The video aerial of a small quadcopter stands above the upper frame plate and leans toward the tail. This part carries it and keeps it pointing that way. Measure from the centre of the plate's aerial hole, at the plate's underside: +y tail, +z up, mm.
- Plate: 0.8 thick, hole 3.5 across.
- Behind the hole, at y = 4.23, a rubber damper 4.2 across fills the 2.6 gap between the plate and the flight board.
- Aerial: 0.3 g, so 0.3 N in a crash. Its foot is a straight stalk, 1.4 across and 2.7 long, to be glued.
- A 0.8 coaxial cable comes from the front, between board and plate, and joins the stalk from below. It comes with the aerial, 3 across, on one end and a plug, 2.7 across, on the other. Both pass the plate's hole, but neither passes a closed hole the size of the cable.
- 500 a year, used indoors.

One point would let the aerial turn, so the part uses two: the damper and the hole. It is printed in PA12 on its flat side, mast upright.

The eyelet is 1 mm thick, which fits in the 2.6 mm gap and leaves room for the cable. Its bore is 3.8 mm on a 4.2 mm damper, so the rubber grips it without a screw. A bar joins it to a 3.2 mm mast, which passes through the 3.5 mm hole and rises 3.4 mm above the plate. With damper and mast both located, the heading is fixed.

A 1.6 mm socket in the mast's top takes the stalk over its full 2.7 mm, with 0.2 mm for glue and 0.8 mm of wall round it. A slit 1 mm wide runs down the whole front of the mast, so the cable is laid in from the side.

CAD program (FreeCAD, mm):

```python
"""Antenna holder. About the aerial hole, z = 0 at the upper plate's underside. The eyelet sits on the rear damper; the mast keys it in the hole, and is slit for the coax."""

import FreeCAD as App
import Part
from FreeCAD import Vector
from math import sqrt

AERIAL_HOLE_Y, AERIAL_HOLE_D = 13.8, 3.5
BOARD_PITCH = 25.5
DAMPER_D = 4.2
BOARD_REACH = BOARD_PITCH / sqrt(2)
COAX = 0.8
STALK_D = 1.4
STALK_SEAT = 2.7
PRINT_PLAY, GLUE_PLAY, LEAD_IN = 0.3, 0.2, 0.3
EYELET_D, EYELET_T, EYELET_GRIP = 5.5, 1.0, 0.4  # grips the rear damper
MAST_D, MAST_H = AERIAL_HOLE_D - PRINT_PLAY, 4.2  # from the upper plate's underside

eyelet_y = BOARD_REACH - AERIAL_HOLE_Y
mast_r = MAST_D / 2
neck_y = eyelet_y - sqrt((EYELET_D / 2) ** 2 - mast_r ** 2)  # where the neck meets the eyelet

outline = Part.Wire([
    Part.Arc(Vector(-mast_r, 0, 0), Vector(0, -mast_r, 0), Vector(mast_r, 0, 0)).toShape(),
    Part.LineSegment(Vector(mast_r, 0, 0), Vector(mast_r, neck_y, 0)).toShape(),
    Part.Arc(Vector(mast_r, neck_y, 0), Vector(0, eyelet_y + EYELET_D / 2, 0), Vector(-mast_r, neck_y, 0)).toShape(),
    Part.LineSegment(Vector(-mast_r, neck_y, 0), Vector(-mast_r, 0, 0)).toShape(),
])
plate = Part.Face(outline).extrude(Vector(0, 0, -EYELET_T))
plate = plate.cut(Part.makeCylinder((DAMPER_D - EYELET_GRIP) / 2, 3 * EYELET_T, Vector(0, eyelet_y, -2 * EYELET_T)))

mast = Part.makeCylinder(mast_r, MAST_H)
mast = mast.makeChamfer(LEAD_IN, [e for e in mast.Edges if e.CenterOfMass.z > MAST_H - 0.01])
mast = mast.cut(Part.makeCylinder((STALK_D + GLUE_PLAY) / 2, STALK_SEAT, Vector(0, 0, MAST_H - STALK_SEAT)))
mast.rotate(Vector(0, 0, 0), Vector(0, 0, 1), -90)  # turns the seams into the slit

slit_w = COAX + GLUE_PLAY
slit = Part.makeBox(slit_w, MAST_D, 2 * MAST_H, Vector(-slit_w / 2, slit_w / 2 - MAST_D, -MAST_H))

holder = plate.fuse(mast).cut(slit).removeSplitter()

result = holder
Part.show(result)
```
